Two uprights carry a monitor, its valves and a cross rail above a bench gauge.

- Foot: stands on a flat base plate, held by one central M8 screw from below that enters 18 mm.
- Head: a cross rail, 40 mm wide, lies on top with its underside 495 mm above the plate. One central M8 screw enters 18 mm.
- Along the height, other units are clamped to the front, rear and outer faces with M5 and M6 screws. The integrator must be able to move them on site.
- A hand may push with 50 N at 552 mm above the plate; the two uprights share it.
- Ten a year, in an oily workshop.

Units that can move along three faces call for slots, so the post is a length of bought 40 x 40 mm profile with slot 8, already anodised. Slot nuts then hold any unit at any height, without a drilled hole. The 40 mm width also matches the rail on top.

Sawing to 495 mm sets the height. The profile's 6.8 mm core is the right size for an M8 thread, so each end only needs tapping, 22 mm deep for screws that enter 18 mm.

The push gives each post 25 N x 552 mm = 13.8 N m at its foot. The post would tip over its edge, 20 mm from the screw, so the screw is pulled with about 690 N. That is light work for M8 with 18 mm of thread. The saw cut must be square, since the end face sets the post upright.

The model, in build123d:

```python
"""Post. z runs up it from the middle of its length, so its foot stands on the plate at z = -247.5."""

from math import cos, radians, sin, tan
from build123d import *

UP = (0, 0, 1)
CORE = {2.5: 2.05, 3: 2.5, 4: 3.3, 5: 4.2, 6: 5, 8: 6.8}
PROFILE, PROFILE_R, SLOT_W, SLOT_LIP, SLOT_DEPTH, CHAMBER_W, CHAMBER_DEPTH = 40, 4, 8.2, 4.3, 12.2, 20, 7
VOID = (12, 17.5)
POST_L = 495
POST_THREAD = 22


def facing(point, way, across=None):
    """A place at the point, with its z along way and its x along across."""
    return Plane(origin=point, z_dir=way, x_dir=across).location


def boss(d, length, way, *points, mode=Mode.ADD):
    with Locations(*[facing(p, way) for p in points]):
        Cylinder(d / 2, length, align=(Align.CENTER, Align.CENTER, Align.MIN), mode=mode)


def prism(plane, corners, length, mode=Mode.ADD):
    extrude(plane * Face(Wire.make_polygon(corners)), length, dir=plane.z_dir, mode=mode)


def half_section(profile):
    return Face(Wire.make_polygon([(r, 0, z) for r, z in profile]))


def sunk(steps, face, points):
    """Cuts a round hole of (diameter, depth) steps into the face that looks along `face`."""
    cutter = Solid.revolve(half_section([(0, 0), *[(d / 2, -depth) for d, depth in steps], (0, -steps[-1][1])][:None if steps[-1][0] else -1]), 360, Axis.Z)
    add([cutter.moved(facing(p, face)) for p in points], mode=Mode.SUBTRACT)


def drill_point(d):
    return d / 2 / tan(radians(59))


def drilled(d, depth, face, points, blind=False):
    sunk([(d, 0), (d, depth), *([(0, depth + drill_point(d))] if blind else [])], face, points)


def profile_section():
    """Outline and corner voids of the slotted profile."""
    h = PROFILE / 2
    slot = [(SLOT_W / 2, h), (SLOT_W / 2, h - SLOT_LIP), (CHAMBER_W / 2, h - SLOT_LIP), (CHAMBER_W / 2, h - CHAMBER_DEPTH), (CHAMBER_W / 2 - SLOT_DEPTH + CHAMBER_DEPTH, h - SLOT_DEPTH)]
    corner = [(h - PROFILE_R + PROFILE_R * cos(radians(a)), h - PROFILE_R + PROFILE_R * sin(radians(a))) for a in range(0, 91, 15)]
    side = corner + slot + [(-x, y) for x, y in reversed(slot)]
    void = [(VOID[0], VOID[0]), (VOID[1], VOID[0]), (VOID[1], VOID[1]), (VOID[0], VOID[1])]
    quarters = [lambda x, y: (x, y), lambda x, y: (-y, x), lambda x, y: (-x, -y), lambda x, y: (y, -x)]
    return [turn(*p) for turn in quarters for p in side], [[turn(*p) for p in void] for turn in quarters]


def profile_bar(length):
    outline, voids = profile_section()
    start = Plane.XY.offset(-length / 2)
    prism(start, outline, length)
    for void in voids:
        prism(start, void, length, Mode.SUBTRACT)
    boss(CORE[8], length, UP, start.origin, mode=Mode.SUBTRACT)


with BuildPart() as post:
    profile_bar(POST_L)
    for end in (-1, 1):
        drilled(8, POST_THREAD, (0, 0, end), [(0, 0, end * POST_L / 2)])

result = post.part
```
